- Carries the outer side of a drawer in a hall table.
- Datum: inner face of the side apron, and the level on which the drawer slides.
- The front rail and rear ledger face each other 226 mm apart. Each has a mortise 20.2 wide, 8.2 high and 11 deep, centred 46 mm from the apron and 10 mm below the sliding level.
- The legs stand out 20 mm from the apron and are 228 mm apart.
- The drawer side slides 21 to 33 mm from the apron. A guide stands on the runner, from the apron to 20 mm.
- The apron's lower edge rises and falls by about 1.5 mm over the year.
- Load: 23 N, half of a full drawer, sliding daily. Out of sight.
- 48 a year.

Sliding wear settles the material: maple, harder than the walnut of the frame, cut from planed strip and left uncoated for wax.

The runner is 60 mm wide and starts 1 mm from the apron, so the apron's seasonal movement can't drag on it. That width seats the guide and the drawer side, with 28 mm to spare inboard. At 226 mm between shoulders, it also clears each leg by 1 mm, so the joints close on the rail and ledger and not on the legs.

Each end has a stub tenon 20 mm wide, 8 mm thick and 10 mm long. It sits 15 mm inboard of the runner's middle, because the outer part of the runner faces a leg instead of the rail.

At 20 mm thick, the load hardly matters: 23 x 226 / 4 = 1,300 N·mm over 4,000 mm³ is 0.3 MPa.

The part in OpenSCAD (millimetres):

```openscad
// Side runner. It stands clear of the side apron, whose lower edge moves with the seasons.
//
// The origin is the middle of the runner: the apron's inner face is at y = 31, and the drawer slides at z = 10.

$fn = 96;

SPAN_X = 780;  // between the legs
SPAN_Y = 228;
LEG = 45;
BOARD = 20;  // thickness of aprons, rails, stretchers and drawer fronts
APRON_SET = 5;
SLACK = 1;  // hidden ends and edges stand this much clear, so that they can't hold the frame's shoulders open
TENON_T = 8;
STUB_L = 10;
RUNNER_W = 60;
STUB_W = 20;
STUB_IN = 46;
LEG_X = (SPAN_X + LEG) / 2;
APRON_OFF = (LEG - BOARD) / 2 - APRON_SET;
INNER_X = LEG_X + APRON_OFF - BOARD / 2;
RUNNER_L = SPAN_Y - 2 * SLACK;
RUNNER_X = INNER_X - SLACK - RUNNER_W / 2;
STUB_X = INNER_X - STUB_IN;
length = RUNNER_L;
width = RUNNER_W;
thick = BOARD;
tenon_w = STUB_W;
tenon_l = STUB_L;
tenon_y = STUB_X - RUNNER_X;

union() {
    cube([length, width, thick], center = true);
    translate([0, tenon_y, 0])
        cube([length + 2 * tenon_l, tenon_w, TENON_T], center = true);
}
```
